This pipe joins a pool cleaner's valve chamber to its hose swivel. Heights are from the chamber's top end, in mm.

- Chamber: a 51.5 bore at its top end; an O-ring, 56 x 2.5, at -3.7 between lands 59.7 across; a guide ring 61.1 across from -22 to -20; two opposite lugs, 65 across, 12 wide, from -17.9 to -14.9.
- Inside runs a 29 pipe up to 184, pushed in blind from below. Suction must reach the chamber round it.
- Stop that pipe's lugs: radius 22.8 at 9.5, 20.3 at 17.
- The body clasps 40 at 85, with level notches 3.6 wide out to radius 25.3.
- Top end at 195: a seat's 34.7 plug, 7 deep, with crush ribs 35.3 across, and a nut with 3 pitch and 40.3 inside its thread.
- 60 N pull; no turning loose.
- No glue, no unscrewing cores.
- 30,000 a year.

A long pipe with features at both ends suits injection moulding, and polypropylene stands pool water. Side slides form the outer thread, and two cores meet at the waist.

The lower end is a bell. It slides over the O-ring, squeezes it by 20%, and turns 26° onto the two lugs as a bayonet. They carry the 60 N at about 1.4 MPa. Two keys, 5 mm high, then lie level in the body's notches, so the bayonet can't turn back.

Above the bell a cone narrows to suit the inner pipe's lugs. The waist's bore is 33.4 mm, which leaves a 2.2 mm ring gap for the suction. Four ribs there come within 0.3 mm of the inner pipe and centre it. They ramp up from the wall, so no ledge catches the pipe as it is pushed in blind.

The top is 40 mm outside, with four turns of coarse thread 0.8 mm high.

The model, in CadQuery:

```python
"""Outer pipe. Its bell slides over the chamber's O-ring and turns to the bayonet's stop, where its keys lie level; the shells then lock them,
so that neither the pulsing nor a hand on the nut turns it back. z = 0 is the bell's lower end, 24 mm below the chamber's top end.
Stations, and names that end in _AT, count along the cleaner's flow axis, where the chamber's top end is at 205."""

import math
import cadquery as cq

PLAY = 0.3
DRAFT = 0.6
CHAMFER = 0.5
SADDLES = [(95, -60, 96), (160, -62.5, 80), (290, -44, 44)]  # station, lower and upper end
PITCH = 3
THREAD_H = 0.8
THREAD_TIP = 1.1
THREAD_FLANK = 30
THREAD_START = 2
CHAMBER_TOP_AT = 205
COUPLING_L, BAYONET_TURN, BAYONET_R, BAYONET_W, BAYONET_T, BAYONET_PLAY = 24, 26, 32.5, 12, 3, 0.15
GLAND_R = 30
SKIRT_BORE_R, RIM_R, RIM_L = 30.7, 34.6, 6
INNER_R = 14.5
OUTER_R, OUTER_WALL, OUTER_BORE_R, OUTER_WAIST_AT, OUTER_TOP_AT = 20, 2.5, 16.7, 320, 400
PIPE_KEY_L, PIPE_KEY_T, PIPE_KEY_H = 14, 3, 5
BELL_R, CONE_R, CONE_END_AT, CONE_END_R, SHOULDER_T, NUT_TURNS = 33, 26, 230, 17.6, 2.6, 4
GUIDES, GUIDE_T, GUIDE_RAMP_L, GUIDE_TAIL_L = 4, 2, 45, 15  # ribs at the waist that centre the inner pipe
OUTER_AT = CHAMBER_TOP_AT - COUPLING_L
NUT_THREAD_AT = OUTER_TOP_AT - THREAD_START - NUT_TURNS * PITCH


def slope(degrees):
    return math.tan(math.radians(degrees))


def revolved(*corners):
    """A section of (radius, height) corners, revolved about z."""
    return cq.Workplane("XZ").polyline(corners).close().revolve(360, (0, 0, 0), (0, 1, 0))


def thread_ridge(root, start, turns):
    """A right-handed ridge on a pipe of that root radius."""
    crest, depth = root + THREAD_H, THREAD_H + 0.5
    tip, foot = THREAD_TIP / 2, THREAD_TIP / 2 + 0.9 * depth * slope(THREAD_FLANK)
    path = cq.Wire.makeHelix(PITCH, turns * PITCH, crest, center=cq.Vector(0, 0, start))
    return (
        cq.Workplane("XZ")
        .moveTo(crest - depth / 10, start - tip)
        .threePointArc((crest, start), (crest - depth / 10, start + tip))
        .lineTo(crest - depth, start + foot)
        .lineTo(crest - depth, start - foot)
        .close()
        .sweep(cq.Workplane(obj=path), isFrenet=True)
    )


def bayonet_lugs(radius, width, z, height):
    """Two lugs on the x axis, with round ends."""
    cone = revolved((0, z), (radius + height * slope(DRAFT), z), (radius, z + height), (0, z + height))
    return cone.intersect(cq.Workplane("XY", origin=(0, 0, z)).rect(3 * radius, width).extrude(height))


def outer_bore(at):
    return OUTER_BORE_R + abs(at - OUTER_WAIST_AT) * slope(0.52)


def outer_pipe_room():
    """The bore, with the two grooves that let the bayonet's lugs in. No ledge faces the inner pipe as it is pushed in from the mouth:
    the cone starts wider than the chamber, and four ribs ramp up from the wall."""
    shoulder, waist, length = COUPLING_L, OUTER_WAIST_AT - OUTER_AT, OUTER_TOP_AT - OUTER_AT
    guides = (
        cq.Workplane("XY", origin=(0, 0, waist))
        .polarArray(INNER_R, 180 / GUIDES, 360, GUIDES)
        .rect(2 * (OUTER_R - INNER_R), GUIDE_T)
        .extrude(GUIDE_RAMP_L, taper=DRAFT)
        .mirror("XY", (0, 0, waist), union=True)
        .intersect(revolved((INNER_R + PLAY, waist), (INNER_R + PLAY + 0.1, waist - 5), (CONE_END_R, waist - GUIDE_RAMP_L),
                            (CONE_END_R, waist + GUIDE_TAIL_L)))
    )
    lugs = bayonet_lugs(BAYONET_R + PLAY, BAYONET_W + 1, 0, RIM_L)
    return (
        revolved((0, 0), (SKIRT_BORE_R + 0.6, 0), (SKIRT_BORE_R + 0.1, CHAMFER), (SKIRT_BORE_R - 0.05, shoulder / 2),
                 (GLAND_R + 0.05, shoulder / 2 + 3), (GLAND_R - 0.04, shoulder), (CONE_R, shoulder), (CONE_END_R, CONE_END_AT - OUTER_AT),
                 (OUTER_BORE_R, waist), (outer_bore(OUTER_TOP_AT), length), (0, length))
        .union(lugs.rotate((0, 0, 0), (0, 0, 1), BAYONET_TURN))
        .cut(guides)
    )


shoulder, cone_end, length = COUPLING_L, CONE_END_AT - OUTER_AT, OUTER_TOP_AT - OUTER_AT
stop, entry = BAYONET_W / 2 + BAYONET_PLAY, BAYONET_R * math.sin(math.radians(BAYONET_TURN)) + BAYONET_W / 2
pipe = revolved((0, 0), (RIM_R, 0), (RIM_R, RIM_L + CHAMFER), (BELL_R, RIM_L + 2), (BELL_R, shoulder + 1),
                (BELL_R - 1.2, shoulder + SHOULDER_T), (CONE_R + OUTER_WALL - 0.7, shoulder + SHOULDER_T + 0.6), (OUTER_R, cone_end + 1),
                (OUTER_R, length - CHAMFER), (OUTER_R - CHAMFER, length), (0, length))
pipe = pipe.cut(outer_pipe_room())

slot = (  # the bayonet's slots
    cq.Workplane("XY")
    .box(RIM_R + 1, stop + entry, BAYONET_T + 3 * BAYONET_PLAY, centered=False)
    .translate((0, -stop, RIM_L))
)
pipe = pipe.cut(slot).cut(slot.rotate((0, 0, 0), (0, 0, 1), 180))

pipe = pipe.union(thread_ridge(OUTER_R, NUT_THREAD_AT - OUTER_AT, NUT_TURNS))

key_draft = 2 * (PIPE_KEY_H + 1) * slope(DRAFT)
key = (
    cq.Workplane("YZ", origin=(OUTER_R - 1, 0, SADDLES[-1][0] - OUTER_AT))
    .rect(PIPE_KEY_T + key_draft, PIPE_KEY_L + key_draft)
    .extrude(PIPE_KEY_H + 1, taper=DRAFT)
)
pipe = pipe.union(key).union(key.rotate((0, 0, 0), (0, 0, 1), 180))

result = pipe
```
